This part closes the motor cavity of a crawler's track and joins the track to the chassis.

Datum: the sprocket's axis, f forward, h up; depth from the body's face.

- Cavity: f 50 to 272, h ±23, with an O-ring in the body 2 mm outside it. Water at 0.5 MPa.
- Body threads: M4 at h ±29, f 59, 109.5, 161, 211 and 273.2. Two 4 mm dowels, at f 243, h 29 and f 91, h −29.
- A 12 mm thick nose covers the track from f 268 on. It comes off for belt changes, with the cavity still sealed.
- Bearings: a 34 mm carrier spigot, 4 mm long, at f 0; a 688 bearing (16 x 5) at f 74.25.
- Driver board, 72 x 36, at f 189, to be cooled; its holes, for M3, are at f 157 and 221, h ±14.5. Connector M10 at f 90.
- The motor's lead, near f 250, must be reachable from outside.
- Chassis bracket, 12 mm off the body: M6 at f 21 and 145, h ±18; M5 at f 223, h 29. It passes on 540 N, acting 38 mm away.
- The track is turned upside down for the other side. 80 a year.

The bracket's plane fixes the thickness at 12 mm. Brass C360 mills fast, stands bare in water, carries the board's heat away and puts weight low in the track.

The front run of the O-ring lies under the removable nose. A tongue, 6 mm thick, therefore reaches on to f 278.5 beneath it, held by two countersunk M4 screws of its own. The nose can come off and the seal stays clamped.

The board sits in a pocket 4.5 mm deep. The 7.5 mm left there sees 0.75 × 0.5 × 46² / 7.5² = 14 MPa under pressure. An opening of 28 x 24 mm, in a 3 mm recess for a hatch, gives access to the motor's lead.

The load's moment is 540 × 0.038 = 20.5 N m, about 285 N on each M6 screw of the loaded pair. The M5 thread is repeated at h −29, so that one plate serves both sides. Both bearing seats are bored in one clamping.

The part in CadQuery (millimetres):

```python
"""Inner plate. The motor cavity's lid. It stays on when the belt is changed.

The origin is on the track's centre plane at axle height, with y rearward: x = -26 - depth, y = 181 - f, z = h.
"""

import cadquery as cq

SIDES = (1, -1)
PITCH = {2: 0.4, 2.5: 0.45, 3: 0.5, 4: 0.7, 5: 0.8, 6: 1, 8: 1.25, 10: 1, 20: 1.5}  # M10 and M20 are the connectors' fine threads
TAP_DRILL = {2: 1.6, 2.5: 2.05, 3: 2.5, 4: 3.3, 5: 4.2, 6: 5, 8: 6.8, 10: 9, 20: 18.5}
CLEAR = {2: 2.4, 2.5: 2.9, 3: 3.4, 4: 4.5, 5: 5.5, 6: 6.6, 8: 8.4}
COUNTERBORE = {2: 4.3, 2.5: 5.2, 3: 6.2, 4: 7.6, 5: 9.5, 6: 11}
SUNK_HEAD = 2.24  # ISO 10642, in diameters
LEAD = 0.5  # lead-in chamfer
DRIVE_Y = 181
BODY_HALF = 26
PLATE_X, PLATE_R, PLATE_CHAMFER = 38, 41, 6
NOSE_SEAM_Y = -87  # the inner plate's nose comes off along the hatch's front edge, so that a new belt can go on
TONGUE_Y, TONGUE_H, TONGUE_T = -97.5, 35, 6  # the inner plate's end, under the nose
PLATE_SCREW_Z = 29
INNER_SCREWS = [(y, s * PLATE_SCREW_Z) for y in (-30, 20, 71.5, 122) for s in SIDES]
TONGUE_SCREWS = [(-92.2, s * PLATE_SCREW_Z) for s in SIDES]
BODY_DOWELS = [(-62, PLATE_SCREW_Z), (90, -PLATE_SCREW_Z)]
BRACKET_SCREWS, BAR_SCREW_Y = [(y, s * 18) for y in (36, 160) for s in SIDES], -42
HATCH_Y, HATCH_H, HATCH_T = (NOSE_SEAM_Y, -47), 24, 3
HATCH_SCREWS = [(y, s * 19) for y in (HATCH_Y[0] + 5, HATCH_Y[1] - 5) for s in SIDES]
SPUR_M = 1.5
SPUR_TEETH = (17, 24, 34)
IDLE_GEAR_Y = DRIVE_Y - SPUR_M * (SPUR_TEETH[1] + SPUR_TEETH[2]) / 2
CROSS_Y = IDLE_GEAR_Y - SPUR_M * (SPUR_TEETH[0] + SPUR_TEETH[1]) / 2
DRIVER_X, DRIVER_Y, DRIVER_SIZE, DRIVER_HOLES = -30.5, -8, (72, 36), (32, 14.5)
TRACK_SOCKET_Y = 91


def inward(x):
    """A workplane at x that looks at the track's centre, drawn as y, z."""
    return cq.Workplane("YZ", origin=(x, 0, 0))


def outward(x):
    """A workplane at x that looks away from the track's centre, drawn as y, -z."""
    return cq.Workplane(cq.Plane((x, 0, 0), (0, 1, 0), (-1, 0, 0)))


def block(x, y, half, r, edges="|X"):
    """A block from x[0] to x[1], y[0] to y[1] and -half to half, with rounded corners."""
    return (
        inward(x[0])
        .center((y[0] + y[1]) / 2, 0)
        .rect(y[1] - y[0], 2 * half)
        .extrude(x[1] - x[0])
        .edges(edges)
        .fillet(r)
    )


def tap(part, plane, points, m, depth):
    """Blind tapped holes, drilled two pitches deeper than their thread."""
    return (
        part.copyWorkplane(plane)
        .pushPoints(points)
        .cboreHole(TAP_DRILL[m], m, depth, depth + 2 * PITCH[m])
    )


def bearing_seat(y, d, depth, bore, bore_depth):
    """A turned seat in the inside face, with a lead-in and a smaller bore behind it."""
    return (
        cq.Workplane("XY", origin=(-BODY_HALF, y, 0))
        .polyline([
            (0, 0),
            (0, d / 2 + LEAD),
            (-LEAD, d / 2),
            (-depth, d / 2),
            (-depth, bore / 2),
            (-bore_depth, bore / 2),
            (-bore_depth, 0),
        ])
        .close()
        .revolve(360, (0, 0, 0), (1, 0, 0))
    )


# the plate, chamfered all round except at the nose's seam
plate = (
    inward(-PLATE_X)
    .moveTo(NOSE_SEAM_Y, -PLATE_R)
    .lineTo(DRIVE_Y, -PLATE_R)
    .threePointArc((DRIVE_Y + PLATE_R, 0), (DRIVE_Y, PLATE_R))
    .lineTo(NOSE_SEAM_Y, PLATE_R)
    .close()
    .extrude(PLATE_X - BODY_HALF)
    .faces("<X")
    .edges("not <Y")
    .chamfer(PLATE_CHAMFER)
)

tongue = (
    inward(-BODY_HALF - TONGUE_T)
    .polyline([
        (NOSE_SEAM_Y + 1, PLATE_R),
        (NOSE_SEAM_Y, PLATE_R),
        (NOSE_SEAM_Y, TONGUE_H),
        (TONGUE_Y, TONGUE_H),
        (TONGUE_Y, -TONGUE_H),
        (NOSE_SEAM_Y, -TONGUE_H),
        (NOSE_SEAM_Y, -PLATE_R),
        (NOSE_SEAM_Y + 1, -PLATE_R),
    ])
    .close()
    .extrude(TONGUE_T)
    .edges("|X and <Y")
    .fillet(4)
    .edges(cq.selectors.BoxSelector(
        (-PLATE_X, NOSE_SEAM_Y - 0.5, -TONGUE_H - 1),
        (-BODY_HALF, NOSE_SEAM_Y + 0.5, TONGUE_H + 1),
    ))
    .fillet(3.2)
)
plate = plate.union(tongue)

# screws and dowels to the body
plate = (
    plate.copyWorkplane(outward(-PLATE_X))
    .pushPoints(INNER_SCREWS)
    .cboreHole(CLEAR[4], COUNTERBORE[4], 4.2)
    .copyWorkplane(outward(-BODY_HALF - TONGUE_T))
    .pushPoints(TONGUE_SCREWS)
    .cskHole(CLEAR[4], SUNK_HEAD * 4, 90)
    .copyWorkplane(inward(-BODY_HALF))
    .pushPoints(BODY_DOWELS)
    .cskHole(4.02, 4.02 + 2 * 0.3, 90, 5)
)

plate = tap(plate, outward(-PLATE_X), [(-30, k * 20) for k in SIDES], 3, 5)  # accessory mounts
plate = tap(plate, outward(-PLATE_X), [(BAR_SCREW_Y, k * PLATE_SCREW_Z) for k in SIDES], 5, 7.5)

# the carrier's and the cross shaft's seats, and the track's socket
plate = (
    plate.cut(bearing_seat(DRIVE_Y, 34, 4, 23, 6))
    .cut(bearing_seat(CROSS_Y, 15.99, 5, 12.5, 6))
    .copyWorkplane(outward(-PLATE_X))
    .pushPoints([(TRACK_SOCKET_Y, 0)])
    .hole(10)
)
plate = tap(plate, outward(-PLATE_X), BRACKET_SCREWS, 6, 7.5)

# the hatch's recess, and the opening inside its seal
plate = plate.cut(block((-PLATE_X, HATCH_T - PLATE_X), HATCH_Y, HATCH_H, 5, "|X and >Y"))
plate = plate.cut(
    block((-PLATE_X, -BODY_HALF), (HATCH_Y[0] + 3.5 + 2.5, HATCH_Y[1] - 3.5 - 2.5), 14.5 - 2.5, 7 - 2.5)
)
plate = tap(plate, outward(HATCH_T - PLATE_X), HATCH_SCREWS, 3, 6)

for more, half in ((2, 20), (22, 9)):  # the board, then its plugs
    reach = DRIVER_SIZE[0] / 2 + more
    plate = plate.cut(block((DRIVER_X, -BODY_HALF), (DRIVER_Y - reach, DRIVER_Y + reach), half, 4))
driver_screws = [(DRIVER_Y * 0 + i * DRIVER_HOLES[0], j * DRIVER_HOLES[1]) for i in SIDES for j in SIDES]
driver_screws = [(DRIVER_Y + y, z) for y, z in driver_screws]
plate = tap(plate, inward(DRIVER_X), driver_screws, 3, 4.8)

result = plate
```
